Between a hollow reducer and the steel torque sensor bolted to its output face, a lid must keep the grease in, centre the sensor on the reducer, and carry a cable tube 39.96 across with a 36 bore. Taking the output face as zero and up toward the sensor, the reducer has a 129.5 recess, 2.5 deep, with a 120 × 2 O-ring in its floor, and its wave generator turns 4 below zero; the sensor has a 129.5 recess up to a ledge at 1.5. The sensor's spokes begin at 2 and must not be touched as they flex. In its middle is a 45 bore up to 11.5, the tube ends at 10, and a cable bush 36 across enters it from above. The parts warm by about 30 K; 400 lids a year.

One disc, 129.46 across, stands in both recesses at once and so lines up sensor and reducer. It is 3.95 thick: it rests on the sensor's ledge at 1.5, half a millimetre short of the spokes, and ends 0.05 above the reducer's floor, where it squeezes the O-ring.

The disc's upper rim has a 0.4 chamfer, like the lower one, because a sharp rim would not seat. A recess turned with a 0.2 nose radius keeps that radius in its corner, and would hold a sharp disc 0.11 off the ledge: the 0.05 over the reducer's floor would be used up, and the sensor would stand 0.06 off the output face.

The lid is bonded in the sensor's rim, so it is steel C45. An aluminium disc would outgrow a steel rim by 129.5 × 12 × 10⁻⁶ × 30 = 0.047 over 30 K. That is more than the 0.04 of play, and it would strain the gauges.

A hub 44 across rises inside the sensor's 45 bore and gives the tube a seat 12.45 long, of which 11.55 is bonded, between the lid's 0.5 lead-in and the tube's own 0.4 chamfer. A 1 mm lip at its top stops the tube at 10, and its 36 bore lets the bush through. Every face is round, so the lid is turned from both sides.

The part in FreeCAD (millimetres):

```python
"""Grease lid 45. It shuts the gear's room, centres the sensor's rim on the reducer and carries the cable tube, so that the spokes bear torque and nothing shunts them.

The reducer's output face, the brief's zero, lies at z = 75 here, and z runs up toward the sensor."""

import FreeCAD as App
import Part
from FreeCAD import Vector

LEAD_IN = 0.5
SLIP = 0.04  # pilots and spigots, off the shaft


def outline(corners):
    """The face within corners (radius, z). A third number is a chamfer."""
    points = []
    for before, here, after in zip(corners[-1:] + corners[:-1], corners, corners[1:] + corners[:1]):
        p = Vector(here[0], 0, here[1])
        if len(here) == 2:
            points.append(p)
            continue
        for q in (before, after):
            points.append(p + (Vector(q[0], 0, q[1]) - p).normalize() * here[2])
    return Part.Face(Part.makePolygon(points + points[:1]))


tube_bore = 36
tube_d = 40
face = 75
output_bolts = (140, 8)  # circle, thread

tube_end = face + round(tube_d / 4)
lid_d = output_bolts[0] - output_bolts[1] - 2.5
lid_face, lid_top = face + 1.5, tube_end + 1


def lid_profile():
    """Both rims of the disc are chamfered, to clear the radius that a turned recess keeps in its corner."""
    rim, foot = (lid_d - SLIP) / 2, face - 2.45
    bore, seat, hub = tube_bore / 2, tube_d / 2, tube_d / 2 + 2
    return [(bore, lid_top, 0.4), (bore, tube_end), (seat, tube_end), (seat, foot, LEAD_IN), (rim, foot, 0.4), (rim, lid_face, 0.4), (hub, lid_face), (hub, lid_top, 0.3)]


result = outline(lid_profile()).revolve(Vector(0, 0, 0), Vector(0, 0, 1), 360)
Part.show(result)
```
